- Cover for the drive side of a robot arm's elbow. It keeps dust and splashes off a motor and a cable loop, to IP54.
- Datum: the centre of the housing's round face, 198 mm across. Angles count from the direction of the motor.
- On the motor's side the face has a lobe of about 53 mm radius, centred 62 mm out.
- Motor: its axis is 52.5 mm from the centre. Its body, 43 mm in radius, stands 71 mm above the face. Its encoder, 27 mm in radius, ends at 97 mm.
- A cable loop beside it rises to 75 mm.
- Threads: three M4 on a 158 mm circle, at 65°, 180° and 295°.
- A 3 mm foam gasket is to be pressed to 2 mm.
- It gets knocks in transport, and comes off for service.
- 150 a year, for several years.

The motor's body reaches 95 mm from the centre, while a plain dome on this face is only about 90 mm in radius inside. So the dome stays round, 112 mm high, and a bulge grows out of it over the motor. The bulge is 53 mm in radius at its foot and 60 mm off centre. It clears the body by about 7 mm and the encoder by about 2 mm.

PC-ABS takes knocks, and a simple two-part mould pays over several years at this volume. Everything therefore draws in one direction: the sides only ever narrow toward the crown, and the wall is 3 mm, or 2 mm round the screw wells.

The three screws sit at the bottom of deep wells that taper by 1°. Short screws then clamp just 4 mm of plastic at the housing, not the tall shell. Each well ends in a foot that stands on metal, about 13 mm inside the foam. The feet set the 2 mm gap, as long as the screws get no more than 0.5 N m. That presses about 0.6 kN onto the 28 mm² of a foot, or 22 MPa. The full 3 N m of an M4 would make it about 130 MPa and crush the PC-ABS, which yields near 55 MPa.

The wells are open to splashes, and their screw holes lie inside the foam. Bare screws would let water past them to the motor, and miss IP54. So a rubber-bonded sealing washer for M4 goes under each screw's head, at most 9 mm across to fit the 9.5 mm well. It is 1 mm thick, and an M4 x 10 screw still reaches 5 mm into its thread.

The part in CadQuery (millimetres):

```python
"""Elbow dome. The brief's datum lies at (0, 80, 0); the crown points to +Y, and the motor lies 40 degrees from +X toward +Z."""

import math
import cadquery as cq

FOAM_GAP = 2
COVER_WALL, MOULD_DRAFT = 3, 1
POST_WALL, POST_FOOT, WELL_L = 2, 4, 115  # screw posts of the covers
ELBOW_D, ELBOW_LEFT = 200, 80
BEAD = 1.2
DOME_END, DOME_END_D, DOME_EDGE, DOME_CIRCLE, DOME_FLAT_D, DOME_COLLAR = 192, 184, 42, 158, 98, 8
J3_MOTOR_ANGLE = 40
CLEAR = {4: 4.5}
HEAD = {4: 7}
SCREW = 4


def polar(r, angle):
    return r * math.cos(math.radians(angle)), r * math.sin(math.radians(angle))


def spun(points, corner, radius, origin):
    """Revolves the section (radius, height), with one corner rounded, about an axis along Y."""
    section = (
        cq.Sketch()
        .polygon([*points, points[0]])
        .vertices(cq.selectors.NearestToPointSelector((*corner, 0)))
        .fillet(radius)
    )
    return cq.Workplane("XY", origin=origin).placeSketch(section).revolve(360, (0, 0, 0), (0, 1, 0))


J3_RADIAL_X, J3_RADIAL_Z = polar(1, J3_MOTOR_ANGLE)
RIM = cq.Plane(origin=(0, ELBOW_LEFT, 0), xDir=(J3_RADIAL_X, 0, J3_RADIAL_Z), normal=(0, 1, 0))
DOME_SCREWS = [polar(DOME_CIRCLE / 2, a) for a in (65, 180, 295)]


def cones(r0, r1, start, length):
    cone = cq.Solid.makeCone(r0, r1, length)
    return (
        cq.Workplane(RIM)
        .workplane(offset=start)
        .pushPoints(DOME_SCREWS)
        .eachpoint(lambda loc: cone.moved(loc), True)
    )


def flare(wall, start, length):
    """The tapered well over each screw of a cover, or with a wall the post round it."""
    r = HEAD[SCREW] / 2 + 1.25 + wall
    return cones(r, r + length * math.tan(math.radians(MOULD_DRAFT)), start, length)


def feet():
    """What spans the gasket's gap: the screws clamp these, and so set its squeeze."""
    r = HEAD[SCREW] / 2 + 0.25
    return cones(r, r + 0.1, 0, FOAM_GAP)


def elbow_dome_body(wall):
    length, root, r = DOME_END - ELBOW_LEFT, ELBOW_D / 2 - 1 - wall, DOME_END_D / 2 - wall
    top, waist = length - wall, length - DOME_EDGE - 4
    dome = spun(
        [
            (0, -wall),
            (root, -wall),
            (root - 0.3, DOME_COLLAR),
            (root - 0.3 - BEAD, DOME_COLLAR + BEAD),
            (r + 2 * BEAD, waist - BEAD),
            (r + BEAD, waist),
            (r, top - BEAD),
            (DOME_FLAT_D / 2, top - BEAD),
            (DOME_FLAT_D / 2 - BEAD, top),
            (0, top),
        ],
        (r, top - BEAD),
        DOME_EDGE - wall,
        (0, ELBOW_LEFT, 0),
    )
    # bulge over the motor
    bulge = spun(
        [(0, -wall), (53 - wall, -wall), (42 - wall, length - 10 - wall), (0, length - 10 - wall)],
        (42 - wall, length - 10 - wall),
        30 - wall,
        (60 * J3_RADIAL_X, ELBOW_LEFT, 60 * J3_RADIAL_Z),
    )
    return dome.union(bulge)


room = elbow_dome_body(COVER_WALL).cut(flare(POST_WALL, FOAM_GAP, WELL_L))
gap = cq.Workplane(RIM).rect(2 * ELBOW_D, 2 * ELBOW_D).extrude(FOAM_GAP, both=True)
holes = cq.Workplane(RIM).pushPoints(DOME_SCREWS).circle(CLEAR[SCREW] / 2).extrude(POST_FOOT + 1)

# a sealing washer under each screw's head keeps splashes out
result = (
    elbow_dome_body(0)
    .cut(room)
    .cut(gap)
    .union(feet())
    .cut(holes)
    .cut(flare(0, POST_FOOT, WELL_L))
)
```
